The mast of a pallet stacker stands on two hollow legs, and its front flange presses on a leg's thin top between the side walls. This piece takes that force to the walls.

- Leg: steel tube 100 mm wide and 50 mm high, 5 mm wall, 10 mm outer corner radius.
- A notch crosses the leg's top, 15.5 mm long and 10 mm deep, centred under the flange.
- Mast flange: 10 mm thick. Across the leg it covers from 7 mm on one side of the middle to 35 mm on the other.
- Force: about 41 kN downward.
- The mast needs a flush top. Once the piece is in, only the outside of the leg can be reached.
- 4,000 a year are needed.

It works as a short beam between the two side walls, 95 mm apart at their centres. With 41 kN taken as a point load 14 mm off centre, the moment is 41 x 33.5 x 61.5 / 95 = 889 N m. A plate 15 mm thick and 40 mm deep sees 222 MPa, so I choose S355, laser-cut.

The shape is a T. The head is 100 mm wide and 10 mm deep; it fills the notch and stands on both walls, and its rounded corners follow the tube. The stem is 86 mm wide, which leaves 2 mm at each wall, and it ends 5 mm above the leg's floor, so it drops in freely. All welds are reached from outside.

The weak points are the seat and the head beside it. The nearer wall takes 26.5 kN on 5 x 15 mm, or 354 MPa, and the 10 mm head is sheared at 177 MPa, so the weld round the notch has to share the load.

CAD program (FreeCAD, mm):

```python
"""Leg diaphragm. The origin is on the top of the leg; x points down and z along the leg."""

import FreeCAD as App
import Part
from FreeCAD import Vector

LEG_W = 100
LEG_WALL = 5
DIAPHRAGM_T = 15
DIAPHRAGM_H = 40
LEG_NOTCH_H = 2 * LEG_WALL

inside = LEG_W / 2 - LEG_WALL - 2


def z_edges_at(shape, x):
    """Edges along z at the given x."""
    return [
        e
        for e in shape.Edges
        if all(abs(v.X - x) < 1e-6 for v in e.Vertexes)
        and abs(e.Vertexes[0].Z - e.Vertexes[-1].Z) > 1e-6
    ]


top = Part.makeBox(LEG_NOTCH_H, LEG_W, DIAPHRAGM_T, Vector(0, -LEG_W / 2, 0))
web = Part.makeBox(DIAPHRAGM_H, 2 * inside, DIAPHRAGM_T, Vector(0, -inside, 0))

part = top.fuse(web).removeSplitter()
part = part.makeFillet(LEG_NOTCH_H - 1, z_edges_at(part, 0))
part = part.makeFillet(5, z_edges_at(part, DIAPHRAGM_H))

result = part
Part.show(result)
```
